- Closes the top of a ski-tow post and keeps the rope on its spool.
- Datum: the end face of the fixed spindle, 18 mm across, with an M10 × 1.5 thread 18 mm deep in a 23 mm hole.
- Spool: 33 mm across, turning round the spindle. Its top is up to 1 mm below the datum, and it must stay free however tight the cap is.
- Rope: 8 mm, lying on a 23 mm waist. Its loop is dropped over the cap by hand.
- Must not work loose, yet must come off with a common key to change the spool.
- Salt water and bare hands.
- Make 2,000 a year.

The cap has to stop the rope while its loop still passes over easily. At 42 mm across it stands 9.5 mm proud of the spool's waist, more than the rope's thickness. The rim is rounded to 3 mm and the top is crowned, so nothing snags the loop or a hand.

It is turned from stainless 316 in two chuckings and polished. The underside is flat out to 33 mm and seats on the spindle's end, so tightening can't pinch the spool. Beyond that it rises by 3 mm to the rim.

The M10 stud is 15 mm long, short of the 18 mm thread, and has a relief groove at its root so that the face seats. Thread adhesive keeps it from working loose.

A 6 mm hex socket, 5 mm deep, is broached over a 7 mm deep pilot hole that takes the chips.

The model, in FreeCAD:

```python
"""Cap."""

import math

import FreeCAD as App
import Part
from FreeCAD import Vector

RIM_D, RIM_R, RIM_SLOPE = 42, 3, 3
CAP_H = 12
CAP_CROWN = 3.5
SPOOL_D = 33
CAP_THREAD, CAP_PITCH, CAP_STUD = 10, 1.5, 15   # M10, with medium-strength thread adhesive
CAP_KEY, CAP_KEY_L = 6, 5                       # socket for an ISO 2936 hex key
CAP_PILOT, CAP_PILOT_L = 6.1, 7                 # its drilled hole, with room for the broach's chips


def relief(d, pitch):
    """Diameter and width of the groove in which a thread ends."""
    return d - 1.4 * pitch, 2 * pitch


def stud_outline(d, pitch, length):
    """Half outline of a threaded stud under z = 0, from its tip to its root."""
    root, width = relief(d, pitch)
    return [(0, -length), (root / 2, -length), (d / 2, (d - root) / 2 - length), (d / 2, -width), (root / 2, -width), (root / 2, 0)]


def cap_blank():
    rim = RIM_D / 2
    crown_r = (rim**2 + CAP_CROWN**2) / (2 * CAP_CROWN)
    crown_mid = Vector(rim / 2, 0, CAP_H - crown_r + math.sqrt(crown_r**2 - (rim / 2) ** 2))
    outline = [*stud_outline(CAP_THREAD, CAP_PITCH, CAP_STUD), (SPOOL_D / 2, 0), (rim, RIM_SLOPE), (rim, CAP_H - CAP_CROWN)]
    points = [Vector(x, 0, z) for x, z in outline]
    apex = Vector(0, 0, CAP_H)
    crown = Part.Arc(points[-1], crown_mid, apex).toShape()
    axis = Part.LineSegment(apex, points[0]).toShape()
    profile = Part.Wire([*Part.makePolygon(points).Edges, crown, axis])
    blank = Part.Face(profile).revolve(Vector(0, 0, 0), Vector(0, 0, 1), 360)
    rim_edges = [e for e in blank.Edges
                 if not e.Degenerated and isinstance(e.Curve, Part.Circle) and abs(e.Curve.Radius - rim) < 1e-3]
    return blank.makeFillet(RIM_R, rim_edges)


pilot = Part.makeCylinder(CAP_PILOT / 2, CAP_PILOT_L, Vector(0, 0, CAP_H - CAP_PILOT_L))
key_r = CAP_KEY / 2 / math.cos(math.pi / 6)
corners = [Vector(key_r * math.cos(i * math.pi / 3), key_r * math.sin(i * math.pi / 3), CAP_H) for i in range(6)]
socket = Part.Face(Part.makePolygon([*corners, corners[0]])).extrude(Vector(0, 0, -CAP_KEY_L))

result = cap_blank().cut(pilot).cut(socket)
Part.show(result)
```
